A depth camera looks out through the rounded front edge of the robot's top shell. Please design the frame that fills the hole and hides what is behind it.

Datum: a point on the robot's centre line; x across, y up the slope, z outward along the camera's view, 45 degrees above level. The hole is a trapezium centred on the datum: 132 mm along the lower edge, 92 mm along the upper, 40 mm high, corners of 7 mm, cut 0.15 mm oversize all round. The shell's rounded surface lies about 15 mm outside the datum at the middle and falls away above and below. The shell is 3 mm thick; its front wall leans back 11 degrees and meets the level top in a rounding of 30 mm. The datum lies 21 mm below that top. Seen from above, at a level 82 mm below the top, the front is bowed to a radius of 700 mm, and its foremost point there lies 29 mm in front of the datum.

The camera is 70 x 20 mm with its front at z -3.5. Its lenses are 8 mm across, at x -20, -6 and 20, and must stay uncovered. The part is fitted from outside and carries no load beyond wiping. 500 a year.

The outer edge has to follow a rounded shell while the back stays square to the camera. That is a free shape, so I mould it in ABS.

The outline fills the trapezium and the cut's 0.15 mm play makes room for glue. The rim follows the shell's curve but stands 1.5 mm proud, so a small mismatch reads as a deliberate edge instead of a step. Inside, the frame sinks to a flat floor, with a rim 3.8 mm wide at the bottom and walls opening at 4 degrees.

The floor is 2.5 mm thick and ends at z -2.5, which leaves 1 mm to the camera. Its window is 60 x 15 mm; the lenses span 48 x 8 mm, so there is at least 3.5 mm round them. Behind the lip the outside narrows toward the back by half a degree to leave the mould, and the lip covers the gap.

In a plain plug nothing would set the depth, and 1 mm too deep it would touch the camera. So a lip runs round the rim, 2 mm wide and 1.5 mm thick, and its underside follows the shell. Press the frame in until the lip rests on the shell, which puts its back at z -2.5 without a jig, and tape it there until the glue has set.

CAD program (build123d, mm):

```python
"""Camera bezel."""

import functools
import math
from build123d import *

WALL, DRAFT = 2.5, 1  # of the mouldings
BASE_W, BASE_L, BASE_CORNER, SIDE_BOW, FRONT_BOW = 454, 496, 90, 1600, 700
SEAM_Z = 180
TOP_H, TOP_DRAFT, TOP_EDGE = 82, 11, 30
BEZEL_AT, BEZEL_TILT, BEZEL_PROUD, BEZEL_RIM = (0, -219, 241), 45, 1.5, 4
BEZEL = [(-66, -20), (66, -20), (46, 20), (-46, 20)]
BEZEL_R, BEZEL_LIP = 7, 2  # the lip overlaps the shell round the hole
BEZEL_WINDOW = (60, 15)


def sin(angle):
    return math.sin(math.radians(angle))


def cos(angle):
    return math.cos(math.radians(angle))


def tan(angle):
    return math.tan(math.radians(angle))


def leaning(origin, angle):
    """A plane that faces the front and leans back by the angle."""
    return Plane(origin=origin, x_dir=(1, 0, 0), z_dir=(0, -cos(angle), sin(angle)))


FACET = leaning(BEZEL_AT, BEZEL_TILT)
SEAM = Pos(0, 0, SEAM_Z)
CUT = Mode.SUBTRACT


def line_through(points, radii=0, shift=0.0, closed=False):
    """A wire through the points with its corners rounded, moved by shift to its left."""
    points, n = [Vector(*p) for p in points], len(points)
    radii = list(radii) if isinstance(radii, (list, tuple)) else [radii] * n
    left, stops = lambda v: Vector(-v.Y, v.X), []
    for k, p in enumerate(points):
        a = (p - points[k - 1]).normalized() if k or closed else None
        b = (points[(k + 1) % n] - p).normalized() if k < n - 1 or closed else None
        if a is None or b is None:
            stops.append([p + left(b if a is None else a) * shift])
        elif not radii[k]:
            stops.append([p + left(a + b) * (shift / (1 + a.dot(b)))])
        else:
            turn = math.atan2(a.cross(b).Z, a.dot(b))
            reach, r = radii[k] * abs(math.tan(turn / 2)), math.copysign(radii[k], turn)
            centre = p - a * reach + left(a) * r
            stops.append([centre - left(way.normalized()) * (r - shift) for way in (a, a + b, b)])
    edges = []
    for k, stop in enumerate(stops):
        edges += [Edge.make_three_point_arc(*stop)] if len(stop) == 3 else []
        edges += [Edge.make_line(stop[-1], stops[(k + 1) % n][0])] if k < n - 1 or closed else []
    return Wire(edges)


def facing_up(wire):
    face = Face(wire)
    return face if face.normal_at().Z > 0 else -face


def outline(points, radii=0, inset=0.0):
    """The face inside points that run anticlockwise."""
    return facing_up(line_through(points, radii, inset, closed=True))


def bowed(width, length, corner, side_bow, end_bows, inset=0.0):
    """A rounded rectangle with sides and ends bowed to these radii; an end without a radius is straight."""
    side_centre, ends = Vector(width / 2 - side_bow, 0), []
    for way, bow in zip((-1, 1), end_bows):
        y = length / 2 - corner
        for _ in range(20):
            x = side_centre.X + math.sqrt((side_bow - corner) ** 2 - y * y)
            y = length / 2 - bow + math.sqrt((bow - corner) ** 2 - x * x) if bow else y
        centre = Vector(x, way * y)
        a = (centre - side_centre).normalized()
        b = (centre - Vector(0, way * (length / 2 - bow))).normalized() if bow else Vector(0, way)
        ends.append([centre + v.normalized() * (corner - inset) for v in (a, a + b, b)] + [Vector(0, way * (length / 2 - inset))])
    flip, edges = lambda p: Vector(-p.X, p.Y), []
    for (a, middle, b, tip), bow in zip(ends, end_bows):
        edges += [Edge.make_three_point_arc(a, middle, b), Edge.make_three_point_arc(flip(a), flip(middle), flip(b))]
        edges += [Edge.make_three_point_arc(b, tip, flip(b)) if bow else Edge.make_line(b, flip(b))]
    side = [ends[0][0], Vector(width / 2 - inset, 0), ends[1][0]]
    return facing_up(Wire([*edges, Edge.make_three_point_arc(*side), Edge.make_three_point_arc(*map(flip, side))]))


def drafted(face, height, angle, edge=0.0):
    """The face raised (or sunk, for a negative height) with draft, its far edge rounded."""
    way = math.copysign(1, height)
    with BuildPart() as body:
        extrude(face, abs(height), dir=(0, 0, way))
        sides = [f for f in body.faces() if f.bounding_box().size.Z > abs(height) / 2]
        draft(sides, Plane(origin=face.center(), z_dir=(0, 0, way)), angle)
        if edge > 0:
            fillet([e for e in body.edges() if abs(e.center().Z - face.center().Z - height) < 0.01], edge)
    return body.part


def base_plan(inset=0.0):
    return bowed(BASE_W, BASE_L, BASE_CORNER, SIDE_BOW, (FRONT_BOW, None), inset)


@functools.cache
def top_skin(inset=0.0):
    return drafted(base_plan(inset / cos(TOP_DRAFT)), TOP_H - inset, TOP_DRAFT, TOP_EDGE - inset)


def bezel_crown(proud=BEZEL_PROUD):
    return FACET.location.inverse() * SEAM * top_skin(-proud)


with BuildPart() as bezel:
    add(drafted(outline(BEZEL, BEZEL_R, -BEZEL_LIP), 24, DRAFT / 2))  # the lip, which rests on the shell and sets the depth
    add(bezel_crown(0), mode=CUT)
    add(drafted(Pos(0, 0, 24 - WALL) * outline(BEZEL, BEZEL_R), -24, DRAFT / 2))  # narrows toward the back, to leave the mould under the lip
    add(bezel_crown(), mode=Mode.INTERSECT)
    add(drafted(Pos(0, 0, 24) * outline(BEZEL, BEZEL_R, BEZEL_RIM - 24 * tan(4)), -24, 4), mode=CUT)
    with BuildSketch():
        RectangleRounded(*BEZEL_WINDOW, 4)
    extrude(amount=-WALL, mode=CUT)

result = bezel.part
```
